Background: the steering handle of a pedestrian truck ends in a hollow head with a loop grip on each side. It splits into a front and a rear half; this is the rear half.

Heights are from the head's lower end, depths from the handle tube's axis:
- The tube is 40 mm deep and 55 mm wide. It takes one M5 screw from behind, at 16 mm.
- The throttle's 10 mm shaft crosses the head at height 230, 43 mm behind the axis. Its case is 50 mm deep and 56 mm wide, with a switch on top.
- The halves meet in a surface through that shaft that leans back 11° below it. More than 33 mm from the middle it is also swept back by 6°.
- Four 4.2 mm tapping screws come from the front half, at 55 mm to each side and height 75, and at 82 and 222. Two go in from behind, at 122 and 99, into the front half.
- Grips are 30 mm thick; the head is 400 mm wide at most.
- Hands pull with up to 300 N. It will be knocked against racks. 300 a year.

A closed, rounded grip with screw bosses inside is a moulding, even at 300 a year. Glass-filled nylon, PA6-GF30, is stiff enough for a 300 N pull and takes knocks and tapping screws.

The wall is about 3 mm. Four bosses with tapered pilot holes, 3.6 mm at the mouth, receive the screws from the front half. The two holes at height 75 end 20 mm behind the seam. The outside lies only about 23 mm behind it and slopes, so that leaves about 3 mm of wall at a hole's middle and over 2 mm at its lower edge; holes 3 mm deeper would break through the outside. Two sunk seats take the heads of the screws that go in from behind, and a third in the neck takes the M5 screw into the tube. Bosses and seats have 1° of draft so that they leave the mould.

Half of an 11 mm hole on each side clears the throttle's shaft, and half of a 16 mm one on top clears the switch. At the neck's end the edge leans by 4°, so the mould's halves shut on a slope and don't rub.

CAD program (CadQuery, mm):

```python
"""Rear shell."""

import math
import cadquery as cq

ARM_SECTION = (40, 55, 3)
BARREL = (-43, 230)
BARREL_R = 44
SPINE_HALF = 33
HEAD_WALL = 3
SPINE_ROWS = [(0, 0, 23.4, 31.5), (35, -3, 30, 33), (120, -21, 37, 33), (230, -43, 43, 33)]  # z, x, half depth, half width
THROTTLE_WAY = 11
SHUT_OFF = 4  # the lean of an edge on which the halves of a mould shut
GRIP_D, GRIP_END, HEAD_LEAN, GRIP_SWEEP = 30, 63, 11, 6
SHELL_SCREWS, ARM_SCREWS = {1: [(55, 75, 23), (82, 222, 15)], -1: [(122, 99, 19)]}, {1: (16, 46), -1: (16,)}  # y, z and the pilot hole's depth from the screw head's seat, 3 before the seam; heights in the neck
GRIP_LOOP = [(166, 146), (174, 175), (162, 204), (125, 219), (58, 222)]  # y, z
POD_ROWS = [(12, 46, 14, 8), (40, 76, 25, 13), (80, 123, 28, 16), (120, 165, 28, 18), (140, 181, 27, 18), (149, 186, 23, 18), (153, 188, 19, 18)]  # z, reach, half depths
UP = cq.Vector(0, 0, 1)
LEFT = cq.Vector(0, 1, 0)
SIDES = (-1, 1)  # right, left
CLEAR = {3: 3.4, 4: 4.5, 5: 5.5, 6: 6.6, 8: 9, 10: 11, 12: 13.5, 16: 17.5}


def tan(degrees):
    return math.tan(math.radians(degrees))


def at(x, y, z, way):
    """A place whose z axis points along way, which is level; its y axis points up."""
    return cq.Location(cq.Plane(cq.Vector(x, y, z), UP.cross(way), way))


def mirrored(half):
    """The corners of a half outline that lies on +x, and those of the other half."""
    return [*half, *[(-x, *rest) for x, *rest in reversed(half) if x]]


def outline(plane, *corners):
    """A polygon of corners (x, y) or (x, y, radius), drawn on a workplane."""
    points = [cq.Vector(c[0], c[1]) for c in corners]
    end = None
    for k, (corner, point) in enumerate(zip(corners, points)):
        size = corner[2] if len(corner) > 2 else 0
        a = (points[k - 1] - point).normalized()
        b = (points[(k + 1) % len(points)] - point).normalized()
        half = a.getAngle(b) / 2
        reach = size / math.tan(half) if size else 0
        start = point + a * reach
        if end is None:
            plane = plane.moveTo(start.x, start.y)
        elif (start - end).Length > 1e-6:
            plane = plane.lineTo(start.x, start.y)
        end = point + b * reach
        if size:
            crown = point + (a + b).normalized() * (size / math.sin(half) - size)
            plane = plane.threePointArc((crown.x, crown.y), (end.x, end.y))
    return plane.close()


def loft(wires, ruled=False):
    return cq.Workplane(obj=cq.Solid.makeLoft(wires, ruled)).clean()


def drilled(diameter, depth, *places):
    """Holes that run down each place's z axis."""
    hole = cq.Solid.makeCylinder(diameter / 2, depth, cq.Vector(0, 0, -depth))
    return cq.Compound.makeCompound([hole.moved(place) for place in places])


def cored(diameter, length, *places):
    """Bosses or their pins, with 1 degree of draft, up each place's z axis."""
    boss = cq.Solid.makeCone(diameter / 2, diameter / 2 + length * tan(1), length)
    return cq.Compound.makeCompound([boss.moved(place) for place in places])


def parting_x(y, z):
    """Where the head's two shells meet: they lean back, and the grips are swept back further."""
    return BARREL[0] + max(0, BARREL[1] - z) * tan(HEAD_LEAN) - max(0, abs(y) - SPINE_HALF) * tan(GRIP_SWEEP)


def eased(hollow, seam, wall, chosen):
    """A shell's hollow with its chosen edges rounded by half the wall, before and behind the seam."""
    front, rear = [
        hollow.intersect(cq.Workplane("YZ", origin=(seam, 0, 0)).rect(1000, 1000).extrude(way * 500))
        .edges()
        .filter(lambda e: abs(e.positionAt(0.5).x - seam) > 0.5 and chosen(e.positionAt(0.5)))
        .fillet(wall / 2)
        for way in (1, -1)
    ]
    return front.union(rear)


def spine(wall):
    """The head's middle as a solid, from the neck up, smaller all round by wall."""
    x, z = BARREL
    sections = []
    for level, middle, depth, width in [*SPINE_ROWS, (z + 50, *SPINE_ROWS[-1][1:])]:
        half = [
            (width - wall - 0.7, middle + depth - wall, 8 - wall),
            (width - wall, parting_x(0, level)),
            (width - wall - 0.7, middle - depth + wall, 8 - wall),
        ]
        corners = [(cx, cy, *r) for cy, cx, *r in mirrored(half)]
        sections.append(outline(cq.Workplane("XY", origin=(0, 0, level)), *corners).val())
    r = BARREL_R - wall
    seam, rise = parting_x(0, 0), 60 * tan(SHUT_OFF)  # the neck's end leans to both sides of the seam
    side = outline(
        cq.Workplane("XZ", origin=(0, SPINE_HALF + 5, 0)),
        (seam - 60, rise - wall),
        (seam, 0.05 - wall),
        (seam + 60, rise - wall),
        (seam + 60, z - 40 - wall),
        (x + r, z - 30 - wall, HEAD_WALL / 2 + wall),
        (x + r, z + r, r),
        (x - r, z + r, r),
        (x - r - 0.01, 0),
    ).extrude(2 * (SPINE_HALF + 5))
    body = loft(sections, ruled=True).intersect(side)
    return eased(body, x, wall, lambda p: p.z > z + r / 2 and abs(p.y) > 20) if wall else body


def grip(wall):
    """The left pod with its loop as a solid, smaller all round by wall."""
    foot, top, end = POD_ROWS[0][0] + wall, POD_ROWS[-1][0] - wall, GRIP_END + wall
    sections = []
    for z, reach, root, tip in POD_ROWS:
        reach, root, tip = reach - 1.2 * wall, root - wall, tip - wall
        corners = mirrored([(root, 20), (tip, reach - 0.6, 0.8 * tip), (0, reach)])
        sections.append(outline(cq.Workplane("XY", origin=(0, 0, z)), *corners).val())
    side = outline(
        cq.Workplane("XZ", origin=(0, 200, 0)),
        *mirrored([(0, foot + 0.1), (40, foot + 1.1), (40, top - 1.1), (0, top - 0.1)]),
    ).extrude(400)
    body = loft(sections).intersect(side)
    if wall:
        body = eased(body, 0, wall, lambda p: p.z > top - 2 and p.y > 21)

    path = cq.Workplane("YZ").spline(GRIP_LOOP)
    start = cq.Plane(path.val().startPoint(), None, path.val().tangentAt(0))
    room = outline(cq.Workplane("XY"), *mirrored([(0, end), (20, end + 0.7), (20, 250)])).extrude(300)
    loop = cq.Workplane(start).circle(GRIP_D / 2 - wall).sweep(path).intersect(room)

    lean, back = tan(HEAD_LEAN), tan(GRIP_SWEEP)
    swept_back = cq.Matrix([[1, -back, -lean, parting_x(0, 0) + SPINE_HALF * back], [0, 1, 0, 0], [0, 0, 1, 0]])
    return cq.Workplane(obj=body.union(loop).val().transformGeometry(swept_back))


def head_body(wall):
    return grip(wall).mirror("XZ", union=True).union(spine(wall))


def head_side():
    """All that lies behind the shells' seam."""
    sections = []
    for y in (-250, -SPINE_HALF, SPINE_HALF, 250):
        seam = [(parting_x(y, z), z) for z in (-30, BARREL[1], 310)]
        sections.append(outline(cq.Workplane("XZ", origin=(0, y, 0)), *seam, (-150, 310), (-150, -30)).val())
    return loft(sections, ruled=True)


def shell_screws(way):
    """Where the screws' heads bear in the front shell (1) or the rear shell (-1)."""
    return [
        at(parting_x(y, z) + way * HEAD_WALL, s * y, z, cq.Vector(way, 0, 0))
        for y, z, _ in SHELL_SCREWS[way]
        for s in SIDES
    ]


def arm_screws(way):
    return [at(way * (ARM_SECTION[0] / 2 + HEAD_WALL), 0, z, cq.Vector(way, 0, 0)) for z in ARM_SCREWS[way]]


# The rear shell from the neck, with the seats of its own screws and the bosses for the other shell's.
seats, arm_seats = shell_screws(-1), arm_screws(-1)
feet = [place * cq.Location((0, 0, 0), (1, 0, 0), 180) for place in shell_screws(1)]
depths = [depth for *_, depth in SHELL_SCREWS[1] for _ in SIDES]

skin = (
    head_body(0)
    .intersect(head_side())
    .cut(cored(8.8, 40, *seats))
    .cut(cored(10.4, 20, *arm_seats))
)

room = (
    head_body(HEAD_WALL)
    .cut(cored(13.6, 45, *[place * cq.Location((0, 0, -6)) for place in seats]))
    .cut(cored(15, 20, *[place * cq.Location((0, 0, -HEAD_WALL)) for place in arm_seats]))
    .cut(cored(8, 40, *feet))
)

# For the throttle's shaft and the belly switch.
x, z = BARREL
shell = (
    skin.cut(room)
    .cut(drilled(THROTTLE_WAY, 2 * SPINE_HALF + 2, at(x, SPINE_HALF + 1, z, LEFT)))
    .cut(drilled(16, 12, cq.Location((x, 0, z + BARREL_R + 2))))
    .cut(drilled(4.6, 6, *seats))
    .cut(drilled(CLEAR[5], HEAD_WALL, *arm_seats))
)
for foot, depth in zip(feet, depths):
    shell = shell.cut(cq.Workplane(obj=cq.Solid.makeCone(1.8, 1.8 - depth * tan(0.6), depth).moved(foot)))

result = shell
```
